Staff keep up to 10 kg of leaflets and small goods in this open container, low in a guide robot. It stands on a flat lid at z 253, and screws go down through its floor into posts at (-76, ±80) and (66, ±80), clamping the lid as well; x runs ahead. A tray above it falls toward the front, its underside dropping from z 395 at x -109 to z 299 at x 139. The well round it has side walls about 350 mm apart and rounded lower corners of 78 mm radius. The container gets knocks and scratches, and comes out whenever the electronics below need service. 400 are made a year.

A shallow open tub with one wall thickness can be drawn from sheet over a single raised tool. Black ABS sheet is tough and coloured right through, so scratches show little.

The foot is 312 x 236 mm, narrow enough for the well's rounded corners. Its own corners have 66 mm radius and its bottom edge 6 mm, so the sheet does not thin sharply there. The walls lean out 3 degrees to release from the tool and are 2.4 mm thick; the floor is 2.3 mm.

The rim slopes 5 degrees down to the front. There it stands at z 288, about 11 mm under the tray; at the back it rises to z 316, where the tray is far above and hands reach in. A router trims it on an angle plate.

The lid stiffens the floor under the 10 kg. Four 4.5 mm holes, drilled in a jig, take the screws.

The model, in CadQuery:

```python
"""Well bin. Its rim falls toward the front, under the lower tray."""

import math
import cadquery as cq

WELL_Z = 244
KERB_H = 3
GASKET_SQUEEZED = 2
LID_T = 4
BIN_X, BIN_FOOT, BIN_R, BIN_DRAFT, BIN_Z, BIN_SLOPE, BIN_FOOT_R, BIN_WALL = -19, (312, 236), 66, 3, 302, 5, 6, 2.3
BIN_SCATTER = 0.25  # the foot is drawn so far above the lid, as the formed floor may be so much thicker
CLEAR = {3: 3.4, 4: 4.5, 5: 5.5, 6: 6.6, 8: 9, 10: 10.5, 12: 12.5}  # clearance holes, by thread size


def both(*points):
    """Each point of the plan on the right and on the left."""
    return [(x, s * y) for x, y in points for s in (-1, 1)]


WELL_POSTS = both((-76, 80), (66, 80))


def slope(degrees):
    return math.tan(math.radians(degrees))


LID_Z = WELL_Z + KERB_H + GASKET_SQUEEZED
BIN_FOOT_Z = LID_Z + LID_T + BIN_SCATTER
BIN_TOP_Z = BIN_Z + (BIN_FOOT[0] / 2 + 10) * slope(BIN_SLOPE)


def bin_form(depth=0, past=0):
    """The bin as a solid, so deep under its outer face, and so far past its height at the back."""
    length, width = (size - 2 * depth for size in BIN_FOOT)
    foot = cq.Sketch().rect(length, width).vertices().fillet(BIN_R - depth)
    return (
        cq.Workplane("XY", origin=(BIN_X, 0, BIN_FOOT_Z + depth))
        .placeSketch(foot)
        .extrude(BIN_TOP_Z + past - BIN_FOOT_Z - depth, taper=-BIN_DRAFT)
        .faces("<Z")
        .edges()
        .fillet(BIN_FOOT_R - depth)
    )


above_rim = (
    cq.Workplane("XY", origin=(BIN_X, 0, BIN_Z))
    .transformed(rotate=(0, BIN_SLOPE, 0))
    .box(2 * BIN_FOOT[0], 2 * BIN_FOOT[1], 100, centered=(True, True, False))
)
post_holes = (
    cq.Workplane("XY", origin=(0, 0, LID_Z))
    .pushPoints(WELL_POSTS)
    .circle(CLEAR[4] / 2)
    .extrude(BIN_FOOT_Z + 2 * BIN_WALL - LID_Z)
)

result = bin_form().cut(bin_form(BIN_WALL, 1)).cut(above_rim).cut(post_holes)
```
